Cargo stands on the hinged lids of a ground drone, 75 kg on each, and two of these ribs stiffen every lid from below. The lid rests on the hull along two lines 452 mm apart, the ribs run from one toward the other, and on the rear lid they must drop into a hatch opening that is 396 mm long. A 5 mm cord that holds the open lid is tied to one rib 13 mm from the lid's centre, toward the latches. Reckon with rough ground that triples the load, and with 800 ribs a year.

Each rib takes half the load, 368 N. Spread over the 452 mm span, that makes 368 × 0.452 / 8 = 20.8 Nm. A 20 mm square tube with 2 mm walls has a section modulus of about 725 mm³, so the stress is 29 MPa, or 86 MPa on rough ground. Mild steel bears that, and the closed section also resists twisting under an off-centre crate.

The tube is sawn square at 380 mm, which leaves 8 mm at each end of the hatch opening. It also stops 36 mm short of each rest line, and there the lid's sheet carries the load alone. On the rear lid, whose floor is 2 mm thick, that is 184 × 0.036 − 814 × 0.036² / 2 = 6.1 Nm at each rib's end toward the latches, or 18.3 Nm on rough ground; toward the hinges, the tow ball's stays bridge the gap. To stay under mild steel's yield of 235 MPa, this takes 117 mm of floor width per rib. The floor is over 500 mm wide there, but the load leaves a tube only 20 mm wide, and at 45° it spreads to no more than 20 + 2 × 36 = 92 mm before the rest line. So the sum does not show that the sheet holds. The stress peaks beside the ribs' ends, and that is the place to watch for dents and cracks. Before the series, set a rear lid on its rests and load its floor with 225 kg. If it keeps a dent there, weld a 3 mm plate upright on the floor over each of these ends, 25 mm high, from 40 mm inside the rib's end out to the floor's turned-up edge. With 3 × 25² / 6 = 313 mm³, it bears the 18.3 Nm at 59 MPa. A flat bar of the same depth and weight would be less stiff, and would offer less width for the welds.

An 8 mm hole goes sideways through both walls, 177 mm from the end at the latches, for the 5 mm cord. All ribs get it, so there is only one part to stock.

The model, in FreeCAD:

```python
"""Lid rib, along x from its end at the latches; z is up."""

import FreeCAD as App
import Part
from FreeCAD import Vector

CORD_HOLE = 8
CORD_Y = -20
RACK_SHIFT = -7
LID_RIB = 20
LID_RIB_WALL = 2
LID_RIB_L = 380


def rounded_bar(size, corner, length):
    """A square bar along x, centred on the axis, with its long edges rounded."""
    bar = Part.makeBox(length, size, size, Vector(0, -size / 2, -size / 2))
    return bar.makeFillet(corner, [e for e in bar.Edges if e.BoundBox.XLength > length / 2])


def tube(stock, length):
    """A length of square tube (size, wall, corner radius) along x."""
    size, wall, corner = stock
    outside = rounded_bar(size, corner, length)
    inside = rounded_bar(size - 2 * wall, max(corner - wall, 0.5), length)
    return outside.cut(inside)


RIB_STOCK = (LID_RIB, LID_RIB_WALL, 3)
LID_RIB_HOLE = Vector(LID_RIB_L / 2 + CORD_Y - RACK_SHIFT, LID_RIB / 2, 0)

# Two under each lid carry the cargo; the check cord is tied through the hole
rib = tube(RIB_STOCK, LID_RIB_L)
rib = rib.cut(Part.makeCylinder(CORD_HOLE / 2, LID_RIB, LID_RIB_HOLE, Vector(0, -1, 0)))

result = rib
Part.show(result)
```
